The rear axle of a 1.55 t van is guided by a frame that ends in a ball joint, and this part ties that ball to the chassis. The ball's centre is 250 mm above the road. Its stud is held in a steel plate 76 mm wide, whose top is at 290 mm and which reaches 130 mm forward of the stud. Above is a steel cross beam, 80 mm wide fore and aft and rounded at its corners to a radius of 12 mm, with its underside at 540 mm and its middle 85 mm forward of the stud. The ball brings 3.5 kN fore and aft in hard braking, 2.2 kN sideways in a bend and 2.1 kN upward on a full bump. A socket must reach the stud's nut from above. One goes into each of 800 vans a year, under the floor in road spray.

The load comes from two directions and off centre, so I want a closed section. An 80 x 60 x 4 box, 253 mm long, stands with its 80 mm side fore and aft, matching the beam above.

At the beam, braking makes 3.5 kN x 290 mm = 1.0 kN m, about 46 MPa. The sideways force makes 0.64 kN m, about 34 MPa. The upward force, 85 mm off the post's middle, adds about 10 MPa. The side force also twists the post, as it acts 85 mm behind its middle: 187 N m, which an open channel would bear badly.

Its rear face stays 45 mm from the stud, so a socket passes. With 60 mm across, the 76 mm plate keeps 8 mm on each side for a fillet weld. S235 suits these stresses and welds to both neighbours. The lower end is a square saw cut. At the upper end one would miss: the beam is flat over only 56 mm, so the post's front and rear walls, which carry the braking load, would stand under its rounded corners with a gap of 3 mm at their inner faces and 12 mm at their outer ones. So these walls rise 3 mm past the beam's underside, and the top of both 80 mm sides is cut out 3 mm deep to the beam's curve, in one pass of a 24 mm end mill. The inner faces then come within 0.1 mm of the beam, and the groove outside them, 9 mm high at its mouth, is filled with weld.

The part in build123d (millimetres):

```python
"""Apex post."""

import math
from build123d import *

def sin(degrees):
    return math.sin(math.radians(degrees))


def cos(degrees):
    return math.cos(math.radians(degrees))


WHEEL_R = 285
RAIL_FOOT = 540
APEX_BEAM = (80, 40, 6)
APEX_POST = (80, 60, 4)
POST_RISE = 3  # by which the front and rear walls pass the beam's underside, to meet its rounded corners
STUD_RISE = 30
ARM_T = 10
FRAME_DROP = 60
A_TUBE = (40, 40, 3)
APEX_Z = WHEEL_R - FRAME_DROP + A_TUBE[0] / 2 + ARM_T / 2
ADD = Mode.ADD
CUT = Mode.SUBTRACT
ACROSS = {"X": Plane.YZ, "Y": Plane.ZX, "Z": Plane.XY}


def tube(section, axis, span, mitres=(0, 0), rounded=False):
    """A length of box section. A mitre tilts an end about the section's second side."""
    (w, h, wall), plane, over = section, ACROSS[axis], 2 * section[0] * any(mitres)
    with BuildSketch(plane.offset(span[0] - over)) as hollow:
        for inset, mode in ((0, ADD), (wall, CUT)):
            if rounded:
                RectangleRounded(w - 2 * inset, h - 2 * inset, 2 * wall - inset, mode=mode)
            else:
                Rectangle(w - 2 * inset, h - 2 * inset, mode=mode)
    extrude(hollow.sketch, span[1] - span[0] + 2 * over)
    for end, mitre, keep in zip(span, mitres, (Keep.TOP, Keep.BOTTOM)) if over else ():
        split(bisect_by=Plane(origin=plane.z_dir * end, z_dir=plane.z_dir * cos(mitre) - plane.x_dir * sin(mitre)), keep=keep)


section = APEX_POST
axis = "Z"
span = (APEX_Z + STUD_RISE + ARM_T, RAIL_FOOT + POST_RISE)

with BuildPart() as member:
    tube(section, axis, span, rounded=True)
    with BuildSketch(Plane.XZ) as beam:  # the beam's outline, cut out of the post's top
        with Locations((0, RAIL_FOOT + APEX_BEAM[1] / 2)):
            RectangleRounded(*APEX_BEAM[:2], 2 * APEX_BEAM[2])
    extrude(beam.sketch, APEX_POST[1], both=True, mode=CUT)

result = member.part
```
